Close the rear end of an outdoor camera housing, 240 a year. Datum: the camera's line of sight; x across, y up, mm.

- The housing's end is flat. Its outline is a half circle of radius 63 above y 0, upright sides down to y −35, and bevels to a flat bottom at y −71 between x ±39. The four lower corners are rounded to radius 4. Along the top runs a ridge, 9 wide and up to radius 65, which carries the sunshield.
- Four M3 threads: (±43.5, 36) and (±36, −65).
- A rubber seal, 1 mm thick, runs round the edge in a band about 3.5 mm wide, with a pad 10 mm across round each screw, which keeps rain that creeps in past the screw out of the housing. It must be squeezed by 12 to 20 % everywhere, also midway between screws.
- A sunshield of inner radius 65 covers the top and reaches 14 mm past the housing's end.
- Rain, −20 to +40 °C, sun.
- It must come off for work on the camera's leads.

Four screws, up to 101 mm apart along the sides, must squeeze a seal evenly, so stiffness decides the thickness. I take 6 mm. Stiffness goes with the cube, so a 3 mm plate would bow eight times as far between the screws and let the seal go slack there.

With about 0.8 mm of pressed seal, the lid ends 6.8 mm behind the housing, well under the sunshield's 14 mm.

The outline follows the housing and stands 0.5 mm proud all round, which hides small errors of position. Only the sunshield's ridge is left out; there the housing stands 1.5 mm beyond the lid. At the top this makes a radius of 63.5 mm, and 1.5 mm stays free under the sunshield.

The plate is 5052-H32, which weathers well under paint. It is laser cut, and its four 3.4 mm holes are drilled, since they are small for a laser in 6 mm aluminium. Tumbling breaks the edges before the coat.

CAD program (OpenSCAD, mm):

```openscad
// Tube lid.

$fn = 96;

SIDES = [1, -1];
CLEAR_3 = 3.4;
TUBE_R = 63;
TUBE_KNEE = 35;
TUBE_FLAT = 39;
TUBE_LOW = 71;
TUBE_PORTS = [for (s = SIDES, p = [[43.5, 36], [36, -65]]) [s * p[0], p[1]]];
TUBE_LID_T = 6;  // stiff enough to squeeze its gasket between the screws

corner_r = 4;
eps = 0.01;

// A round top, upright sides, and a flat bottom between two bevels.
module tube_outline(grow = 0) {
    offset(r = corner_r + grow)
        offset(delta = -corner_r)
            union() {
                circle(r = TUBE_R, $fn = 240);
                polygon([
                    [-TUBE_R, 0],
                    [-TUBE_R, -TUBE_KNEE],
                    [-TUBE_FLAT, -TUBE_LOW],
                    [TUBE_FLAT, -TUBE_LOW],
                    [TUBE_R, -TUBE_KNEE],
                    [TUBE_R, 0]
                ]);
            }
}

difference() {
    linear_extrude(height = TUBE_LID_T)
        tube_outline(0.5);

    for (p = TUBE_PORTS)
        translate([p[0], p[1], -eps])
            cylinder(d = CLEAR_3, h = TUBE_LID_T + 2 * eps);
}
```
